- Holds the upper spindle bearing of a router over its motor.
- Datum: spindle axis at the stator's top face; heights upward.
- Stator: 36 mm across, with ears for two M3 x 30 screws at y ±18.7. The screws run on through it into the frame below.
- Bearing: 15 mm outside, at heights 5 to 10. Its outer ring must be free to slide. A wave spring, 14.6 mm across and 1.2 mm high when fitted, presses it down with 15 N.
- Coils reach height 4.4 outside a radius of 10.3 mm, and end with their insulation at y ±15.7. Winding wires cross over them, held down by varnish.
- Rotor: a balance bush 15 mm across turns under the bearing, up to height 4. The shaft ends at height 10.5.
- Three motor leads leave at x −22, and cooling air must reach the coils.
- Housing: 14 mm of height is free near the axis.
- Load: 170 N sideways at the bearing during bit changes.
- 50,000 a year.

Air and leads need the space over the coils, so the shield is a bridge and not a closed cap. A bar 13 mm wide and 2.5 mm thick crosses along y. It runs 1.9 mm above the coils, which leaves room for the crossing wires.

Its two feet reach 2.5 mm down over the stator's edge in a 35.98 mm seat, so the stator itself centres the bearing. Each M3 head sits in a notch on 2.5 mm of metal.

The hub is 19.6 mm across, with about 2.3 mm round the bearing. Its bore is 15.01 mm, so the ring can slide as the shaft warms. The bore goes on 1.2 mm past the bearing for the spring, under a 1.6 mm roof.

Aluminium keeps the bearing true when the motor is hot. The blank is die cast. Both seats are machined from below, so they share one axis.

CAD program (CadQuery, mm):

```python
"""End shield. It centres on the stator and holds the upper bearing.

Here z = 0 is the floor under the router; the stator's top face lies at z = 105.5 (CORE_TOP).
"""

import math
import cadquery as cq

UPPER_BEARING = (6, 15, 5)
UPPER_Z = 110.5
UPPER_SEAT = UPPER_BEARING[1] + 0.01
PRELOAD_SPRING = (11.5, 14.6, 1.2)
CORE_Z = 83.5
CORE_L = 22
STATOR_D = 36
MOTOR_SCREWS = [(0, -18.7), (0, 18.7)]
EAR_SLOT = 6
STATOR_SEAT = STATOR_D - 0.02
LIP_H = 2.5
POST, SHIELD_FOOT = (7.5, 15.6, 22), [(6.5, 15.9), (6.5, 18.8), (1.3, 21.4), (-1.3, 21.4), (-6.5, 18.8), (-6.5, 15.9)]
SHIELD_SEAT, BRIDGE_Z, BRIDGE_T, HUB_D = 108, 111.8, 2.5, 19.6
CORE_TOP = CORE_Z + CORE_L
POCKET_TOP = UPPER_Z + UPPER_BEARING[2] + PRELOAD_SPRING[2]


def post(z, d, depth, draft):
    """A round boss or hole raised from a level, or sunk under it; it narrows by the draft."""
    top_r = d / 2 - abs(depth) * math.tan(math.radians(draft))
    way = cq.Vector(0, 0, math.copysign(1, depth))
    return cq.Workplane(obj=cq.Solid.makeCone(d / 2, top_r, abs(depth), cq.Vector(0, 0, z), way))


def level(z):
    return cq.Workplane("XY", origin=(0, 0, z))


def under(z):
    """A level that faces down."""
    return cq.Workplane(cq.Plane(origin=(0, 0, z), xDir=(1, 0, 0), normal=(0, 0, -1)))


def shield_notches():
    """Room for the heads of the motor's screws."""
    return (
        under(BRIDGE_Z + BRIDGE_T)
        .pushPoints([(x, y + math.copysign(1.6, y)) for x, y in MOTOR_SCREWS])
        .rect(6.6, 10)
        .extrude(BRIDGE_Z + BRIDGE_T - SHIELD_SEAT, taper=3)
    )


def shield_casting():
    foot = CORE_TOP - LIP_H
    hub = post(BRIDGE_Z, HUB_D, POCKET_TOP + 1.6 - BRIDGE_Z, 2).faces(">Z").edges().chamfer(1)
    hub_under = post(BRIDGE_Z, HUB_D, UPPER_Z - 0.5 - BRIDGE_Z, 3)
    bridge = (
        level(BRIDGE_Z)
        .polyline(SHIELD_FOOT[1:5] + [(-x, -y) for x, y in SHIELD_FOOT[1:5]])
        .close()
        .extrude(BRIDGE_T, taper=15)
    )
    leg = under(BRIDGE_Z).polyline(SHIELD_FOOT).close().extrude(BRIDGE_Z - foot, taper=1.5)
    casting = hub.union(hub_under).union(bridge).union(leg).union(leg.mirror("XZ"))

    casting = casting.cut(shield_notches()).cut(post(foot, STATOR_D + 1, LIP_H - 0.4, 30))
    for more, depth, draft in ((0.6, 1.2, 30), (-0.5, POCKET_TOP + 0.1 - UPPER_Z, 2)):
        casting = casting.cut(post(UPPER_Z - 0.5, UPPER_BEARING[1] + more, depth, draft))
    return casting


# The recess that centres the stator, and the slot for its ears.
stator_seat = (
    level(CORE_TOP).circle(STATOR_SEAT / 2).extrude(-LIP_H)
    .union(level(CORE_TOP).rect(EAR_SLOT, 2 * POST[2]).extrude(-LIP_H))
)
bearing_seat = level(POCKET_TOP).circle(UPPER_SEAT / 2).extrude(CORE_TOP - POCKET_TOP)
screw_holes = level(SHIELD_SEAT).pushPoints(MOTOR_SCREWS).circle(3.3 / 2).extrude(CORE_TOP - SHIELD_SEAT)

result = shield_casting().cut(stator_seat).cut(bearing_seat).cut(screw_holes)
```
